Job: the pivot of a guide link in a rover's gripper. The link is 6 mm thick with a reamed 5 mm hole, and swings through 57 degrees. Beneath it lies a printed plastic part, 4.6 mm thick, with a reamed 3.5 mm hole, in which the pin must sit fast. Under that comes a cap, 3 mm thick, also with a 3.5 mm hole, pushed on from below. The link needs 0.2 mm of air above and below.

Play matters more than strength: slack at this pivot appears about four and a half times larger at the fingertip. With the servo stalled the link pulls sideways with 11 N. The pivots run dry, indoors, and are never serviced. Four go in each rover, 200 a year.

Slack is multiplied at the fingertip, so the pin may be loose in one piece only. It is pressed into the lower part and runs in the link.

I turn it from black acetal, which slides dry on printed plastic and holds a closer diameter than a print. The journal is 4.95 mm, 0.05 under the link's hole, and 6.4 mm long for the air above and below. An 8 mm head, 1.8 thick, keeps the link on.

The spigot is 3.54 mm, 0.04 over its holes, and 7.6 mm long: 4.6 for the part and 3 for the cap. Its step up to the journal is a shoulder that stops the press at the right depth. The last 0.8 mm tapers to start it straight.

The link's 11 N acts 3.2 mm above the shoulder and bends the spigot: 35 N mm / 4.4 mm³ = 8 MPa, far below what acetal bears.

The part in CadQuery (millimetres):

```python
"""Short pin."""

import cadquery as cq

EDGE, LEAD_IN = 0.4, 0.3  # chamfer on the head's top rim, and the taper of the spigot's tip, on the radius
LINK_T = 6
FINGER_T = 4.6
RUN_GAP = 0.2
HEAD_D, HEAD_T, CAP_T = 8, 1.8, 3
PIN_HOLE, SPIGOT_HOLE, PIN_PLAY, PIN_PRESS, SPIGOT_LEAD = 5, 3.5, 0.05, 0.04, 0.8
PIN_D, SPIGOT_D = PIN_HOLE - PIN_PLAY, SPIGOT_HOLE + PIN_PRESS

upper = LINK_T

neck, tip = upper + 2 * RUN_GAP, -FINGER_T - CAP_T
pin = (
    cq.Workplane("XZ")
    .polyline([
        (0, tip), (SPIGOT_D / 2 - LEAD_IN, tip), (SPIGOT_D / 2, tip + SPIGOT_LEAD), (SPIGOT_D / 2, 0), (PIN_D / 2, 0),
        (PIN_D / 2, neck), (HEAD_D / 2, neck), (HEAD_D / 2, neck + HEAD_T), (0, neck + HEAD_T),
    ])
    .close()
    .revolve(360, (0, 0, 0), (0, 1, 0))
    .faces(">Z").edges().chamfer(EDGE)
)

result = pin
```
